- Rear panel of a free-standing sideboard. It stops the carcass from racking, holds a shelf's rear edge and is the counterweight to the open doors.
- Datum: front face, x from the middle, z from the lower edge.
- It fits between two ends at x ±782, on a floor at z 0 and under a top at z 684.
- Those four have 8 mm dowels (18 long) and bolts for 15 mm cams, 34 in, on a line 9 behind the front face. Ends: dowels z 37, 647; bolts z 101, 583. Floor and top: dowels x ±462; bolts x ±398.
- Two panels butt on the front face, with dowels 12 proud and 11 mm wood-thread bolts. Divider at x 0: dowels z 37, 647; bolts z 101, 583. Shelf at z 333: dowels x 201, 590; bolts x 265, 526.
- The shelf carries 25 kg.
- To keep the cabinet from tipping, this part must weigh at least 8 kg.
- 200 a year; the rear may be seen.

Weight is wanted here, so the usual thin sheet in a groove is out: 3 mm hardboard of this area weighs about 3 kg. A 12 mm board would reach the 8 kg, but a 13.5 mm deep cam bore would go right through it. At 18 mm, faced MDF weighs 1.564 × 0.684 × 0.018 × 750 = 14.4 kg, keeps 4.5 mm behind the cams and centres the edge fittings on their 9 mm line.

The panel fills the opening, 1564 × 684 mm, and needs no edge strips because all four edges are covered. All face drilling is from the front, in one router set-up: eight 15 mm cam bores, four 8 × 12 dowel holes and four 3 × 12 bolt pilots for the divider and shelf. The rear stays plain. A horizontal borer makes four 8 mm holes in each edge, 20 deep for dowels and 34 for bolts.

The part in FreeCAD (millimetres):

```python
"""Back. The origin is the panel's centre: the front face lies at y = -9 and the lower edge at z = -342."""

import FreeCAD as App
import Part
from FreeCAD import Vector

WIDTH, HEIGHT = 1600, 750
BOARD = 18
FOOT_H = 30
INSIDE = WIDTH / 2 - BOARD
FLOOR, CEILING = FOOT_H + BOARD, HEIGHT - BOARD
BACK_W, BACK_H = 2 * INSIDE, CEILING - FLOOR  # the inset back stiffens the carcass and is the counterweight to the open doors
MID_Z = (FOOT_H + CEILING) / 2  # every compartment takes upright A4 lever-arch files, 320 high
ROW_PITCH = 32
ROW_FRONT = 37
CAM_D = 15
CAM_DEPTH = 13.5
CAM_EDGE = 34
PIN_HOLE = 8
PIN_PILOT = 3
PIN_PILOT_DEPTH = 12
DOWEL_HOLE = 8
DOWEL_IN_FACE = 12
DOWEL_IN_EDGE = 20
DOWEL_TO_CAM, BACK_DOWEL_IN, SHELF_DOWEL_IN = 2 * ROW_PITCH, 320, 192

# Distances of the dowels and cam pins from the middle of each seam
END_DOWEL = BACK_H / 2 - ROW_FRONT
END_PIN = END_DOWEL - DOWEL_TO_CAM
LONG_DOWEL = BACK_W / 2 - BACK_DOWEL_IN
LONG_PIN = LONG_DOWEL - DOWEL_TO_CAM
SHELF_DOWEL = (INSIDE - BOARD / 2) / 2 - SHELF_DOWEL_IN
SHELF_PIN = SHELF_DOWEL - DOWEL_TO_CAM

SHELF_X = (BOARD / 2 + INSIDE) / 2
SHELF_MID = MID_Z - (FLOOR + CEILING) / 2


def drill(places, direction, diameter, depth):
    """Holes from the given points, along direction."""
    return [Part.makeCylinder(diameter / 2, depth, place, direction) for place in places]


back = Part.makeBox(BACK_W, BOARD, BACK_H, Vector(-BACK_W / 2, -BOARD / 2, -BACK_H / 2))

# Front face: open shelf and divider
front = -BOARD / 2
inward = Vector(0, 1, 0)
pins = [Vector(SHELF_X + s * SHELF_PIN, front, SHELF_MID) for s in (-1, 1)]
pins += [Vector(0, front, s * END_PIN) for s in (-1, 1)]
dowels = [Vector(SHELF_X + s * SHELF_DOWEL, front, SHELF_MID) for s in (-1, 1)]
dowels += [Vector(0, front, s * END_DOWEL) for s in (-1, 1)]
back = back.cut(drill(pins, inward, PIN_PILOT, PIN_PILOT_DEPTH))
back = back.cut(drill(dowels, inward, DOWEL_HOLE, DOWEL_IN_FACE))

# Cams, also from the front
cams = [Vector(sx * (BACK_W / 2 - CAM_EDGE), front, sz * END_PIN) for sx in (-1, 1) for sz in (-1, 1)]
cams += [Vector(sx * LONG_PIN, front, sz * (BACK_H / 2 - CAM_EDGE)) for sx in (-1, 1) for sz in (-1, 1)]
back = back.cut(drill(cams, inward, CAM_D, CAM_DEPTH))

# Edges: cam pins and dowels
for side in (-1, 1):
    end = side * BACK_W / 2
    inward = Vector(-side, 0, 0)
    pins = [Vector(end, 0, s * END_PIN) for s in (-1, 1)]
    dowels = [Vector(end, 0, s * END_DOWEL) for s in (-1, 1)]
    back = back.cut(drill(pins, inward, PIN_HOLE, CAM_EDGE))
    back = back.cut(drill(dowels, inward, DOWEL_HOLE, DOWEL_IN_EDGE))

    edge = side * BACK_H / 2
    inward = Vector(0, 0, -side)
    pins = [Vector(s * LONG_PIN, 0, edge) for s in (-1, 1)]
    dowels = [Vector(s * LONG_DOWEL, 0, edge) for s in (-1, 1)]
    back = back.cut(drill(pins, inward, PIN_HOLE, CAM_EDGE))
    back = back.cut(drill(dowels, inward, DOWEL_HOLE, DOWEL_IN_EDGE))

result = back
Part.show(result)
```
